Under the deck of a small indoor robot, a 150 g battery pack of 69 × 55 × 19 mm must hang securely and come out for replacement. Four standoffs, 25 mm long with M3 threads in their lower ends, stand on a rectangle 40 mm along the robot by 70 mm across, centred on the pack. A foam pad 8 mm thick is stuck to the deck above and should be squeezed by about a third. The pack's leads leave its rear end 15 mm above its underside. A circuit board begins 40 mm ahead of the pack's middle. Production is five a year.

This is an open tray, printed in PLA with its floor on the bed, so it needs no supports.

The pack gets 0.5 mm of play a side, which makes the inside 70 × 56 mm. Walls of 1.8 mm rise 12 mm: enough to locate the pack, and low enough for the leads to leave over the rear wall. A 0.6 mm chamfer inside the rim guides the pack in.

Two cross strips, 10 mm wide, run out under the standoffs as ears. They are 2.4 mm thick, as the floor is. Inside the walls the floor rises by another 0.6 mm. That sets the pack's top 25 − 0.6 − 19 = 5.4 mm below the deck and squeezes the 8 mm foam by a third. A 44 × 30 mm window opens the floor. Four screws from below release tray and pack together.

CAD program (FreeCAD, mm):

```python
"""Battery tray."""

import FreeCAD as App
import Part
from FreeCAD import Vector

WALL = 1.8  # thickness of the tray's walls
EDGE = 0.6  # chamfer inside the rim, to guide the pack in
M3_CLEAR = 3.4
PACK_L = 69
PACK_W = 55
TRAY_FLOOR, TRAY_WALL_H, TRAY_PLAY, TRAY_EAR, TRAY_WINDOW = 2.4, 12, 0.5, 10, (44, 30)
TRAY_BED = 0.6  # the pack lies so much higher than the ears
TRAY_SCREWS = [(x, y) for x in (-20, 20) for y in (-35, 35)]


def rounded_box(length, width, radius, bottom, top):
    """Box centred on the Z axis, with rounded upright edges."""
    box = Part.makeBox(length, width, top - bottom, Vector(-length / 2, -width / 2, bottom))
    upright = [e for e in box.Edges if abs(e.Vertexes[0].Z - e.Vertexes[1].Z) > 1e-6]
    return box.makeFillet(radius, upright)


def ear_slot(x):
    """Slot along Y that forms the two ears at x."""
    r = TRAY_EAR / 2
    y = TRAY_SCREWS[-1][1]
    z = -TRAY_FLOOR
    wire = Part.Wire([
        Part.LineSegment(Vector(x + r, -y, z), Vector(x + r, y, z)).toShape(),
        Part.Arc(Vector(x + r, y, z), Vector(x, y + r, z), Vector(x - r, y, z)).toShape(),
        Part.LineSegment(Vector(x - r, y, z), Vector(x - r, -y, z)).toShape(),
        Part.Arc(Vector(x - r, -y, z), Vector(x, -y - r, z), Vector(x + r, -y, z)).toShape(),
    ])
    return Part.Face(wire).extrude(Vector(0, 0, TRAY_FLOOR))


inside = (PACK_L + 2 * TRAY_PLAY, PACK_W + 2 * TRAY_PLAY)

tray = rounded_box(inside[0] + 2 * WALL, inside[1] + 2 * WALL, 3, -TRAY_FLOOR, TRAY_WALL_H)
tray = tray.cut(rounded_box(*inside, 3 - WALL, TRAY_BED, TRAY_WALL_H + 1))

# inner edges of the rim
rim = [
    e for e in tray.Edges
    if all(abs(v.Z - TRAY_WALL_H) < 1e-4 for v in e.Vertexes)
    and abs(e.CenterOfMass.x) < inside[0] / 2 + 0.1
    and abs(e.CenterOfMass.y) < inside[1] / 2 + 0.1
]
tray = tray.makeChamfer(EDGE, rim)

# floor and ears
tray = tray.multiFuse([ear_slot(x) for x, y in TRAY_SCREWS if y > 0]).removeSplitter()
tray = tray.cut(rounded_box(*TRAY_WINDOW, 5, -TRAY_FLOOR - 1, TRAY_BED + 1))
for x, y in TRAY_SCREWS:
    tray = tray.cut(Part.makeCylinder(M3_CLEAR / 2, TRAY_FLOOR + 2, Vector(x, y, -TRAY_FLOOR - 1)))

result = tray.removeSplitter()
Part.show(result)
```
